Background: one long side of the welded lifting table of a pallet carrier. Sizes in mm from the part's middle, x outward, y along, z up.

Requirements:
- End tubes, 38.1 square, cross both ends at y ±467. Cross tubes of the same size meet the inner side at y ±135.
- Below: columns 57 across at (-26, ±135) and hollow posts 100 x 140, with 4 mm walls, at (-4, ±428) carry the table. M10 screws with 16 mm heads come from above and pull down onto the posts at (31, ±374).
- Guide rods at (-4, ±422) end in discs 36 across, which rise 22 above the table's underside when it is down.
- Above: a top plate, on M5 threads at (0, 0) and (0, ±300).
- Outer side: corner guides, on M6 threads at y ±440, half-way up.
- Load: 4.9 kN along the length.
- Table width: the outer side is at x 51.
- 200 a year.

The rod ends need 22 mm of free height inside the table, and the screw heads must vanish below the top plate. A hollow section gives both. I take rectangular tube, 101.6 x 38.1 x 3.2 mm, flush with the end tubes and wide enough to bear on most of each post and column. They reach 3 to 4 mm past its inner side, so a post's inner wall misses the tube. The post's outer wall and the end wall toward the middle still give about 750 mm² of contact: even the whole 4.9 kN on one post would press there with only 7 N/mm². It is sawn to 933.8 mm, so it fits between the end tubes.

Between column and post the load bends it by about 4.9 x 293² / 8 = 53 N m. With a section modulus of 11,000 mm³ that is 5 N/mm².

The M10 screws bear on the lower wall, through 11 mm holes. Their heads pass 19 mm holes in the upper wall. The rod discs enter through 40 mm holes, 2 mm clear all round. A 3.2 mm wall is thin for threads, so the M5 and M6 places are countersunk for rivet nuts. S235 welds well, and the finished table is powder coated.

The model, in build123d:

```python
"""Side tube."""

from collections import namedtuple
from functools import cache
from build123d import *

SHEET = 3.04
BEAM_W = 12.7
TUBE, SIDE_TUBE_W, TUBE_WALL = 38.1, 101.6, 3.175
WALL_Y = 454
INNER_Y = WALL_Y - SHEET
RIVET_NUT = {5: (7, 9, 11), 6: (9, 11, 13)}  # shank, countersunk head, length
POST_AT = (350, 428)
PORT_AT = (35, 54)  # screw ports of the post section
TABLE_X, TABLE_Y = 405, 505  # inside the corner guides: 5 a side round a flat pallet 800 x 1000
GUIDE_BOLT = 65
ROD_SOCKET_D = 31.75
ROD_AT = (POST_AT[0], INNER_Y - BEAM_W - ROD_SOCKET_D / 2)  # guide rods, from the carrier's middle
DISC_D = 36
UP = (0, 0, 1)
DOWN = (0, 0, -1)
LEFT = (-1, 0, 0)
HANGING = (Align.CENTER, Align.CENTER, Align.MAX)
CLEAR = {3: 3.4, 4: 4.5, 5: 5.5, 6: 6.6, 8: 9, 10: 11, 12: 13.5}
Holes = namedtuple("Holes", "d spots along depth pitch blind sink ream", defaults=(0, False, 0, False))


def level(z, points):
    return [(x, y, z) for x, y in points]


def plain(d, spots, along, depth):
    return Holes(d, spots, along, depth)


def clear(m, spots, along, depth):
    return Holes(CLEAR[m], spots, along, depth)


def for_rivet_nuts(m, spots, along):
    return Holes(RIVET_NUT[m][0], spots, along, TUBE_WALL, sink=RIVET_NUT[m][1])


def seats(holes, over=0):
    """Where the screws of these holes bear, so far above the mouths."""
    back = -Vector(holes.along)
    return [Plane(Vector(p) + back * over, z_dir=back).location for p in holes.spots]


def drill(*groups):
    """Holes in the part that is being built. Threads are plain, at the major diameter."""
    for holes in groups:
        with Locations(*seats(holes)):
            Cylinder(holes.d / 2, holes.depth, align=HANGING, mode=Mode.SUBTRACT)
            if holes.blind and holes.pitch:
                Cylinder((holes.d - holes.pitch) / 2, holes.depth + 3 * holes.pitch, align=HANGING, mode=Mode.SUBTRACT)
            elif holes.blind:
                with Locations((0, 0, -holes.depth)):
                    Cone(0, holes.d / 2, 0.3 * holes.d, align=HANGING, mode=Mode.SUBTRACT)
            if holes.sink:
                Cone(holes.d / 2, holes.sink / 2, (holes.sink - holes.d) / 2, align=HANGING, mode=Mode.SUBTRACT)


SIDE_TIE = (POST_AT[0] + PORT_AT[0], POST_AT[1] - PORT_AT[1])
TUBE_R = 4.5
SIDE_TUBE_X = TABLE_X - SIDE_TUBE_W / 2
SIDE_TUBE_L = 2 * (TABLE_Y - TUBE)
TABLE_BOLTS_Y = (-300, 0, 300)


def tube_section(width, plane):
    with BuildSketch(plane) as section:
        RectangleRounded(width, TUBE, TUBE_R)
        RectangleRounded(width - 2 * TUBE_WALL, TUBE - 2 * TUBE_WALL, TUBE_R - TUBE_WALL, mode=Mode.SUBTRACT)
    return section.sketch


def tie_holes(spots):
    """A tie screw bears on the lower wall; its head and the key pass the upper one."""
    return {"access": plain(19, level(TUBE / 2, spots), DOWN, TUBE_WALL), "ties": clear(10, level(-TUBE / 2, spots), UP, TUBE_WALL)}


SIDE_TUBE_HOLES = {
    **tie_holes([(SIDE_TIE[0] - SIDE_TUBE_X, side * SIDE_TIE[1]) for side in (1, -1)]),
    "rods": plain(DISC_D + 4, level(-TUBE / 2, [(ROD_AT[0] - SIDE_TUBE_X, side * ROD_AT[1]) for side in (1, -1)]), UP, TUBE_WALL),
    "top": for_rivet_nuts(5, level(TUBE / 2, [(0, y) for y in TABLE_BOLTS_Y]), DOWN),
    "guides": for_rivet_nuts(6, [(SIDE_TUBE_W / 2, side * (TABLE_Y - GUIDE_BOLT), 0) for side in (1, -1)], LEFT)}


@cache
def make_side_tube():
    with BuildPart() as tube:
        extrude(tube_section(SIDE_TUBE_W, Plane.XZ), amount=SIDE_TUBE_L / 2, both=True)
        drill(*SIDE_TUBE_HOLES.values())
    return tube.part


result = make_side_tube()
```
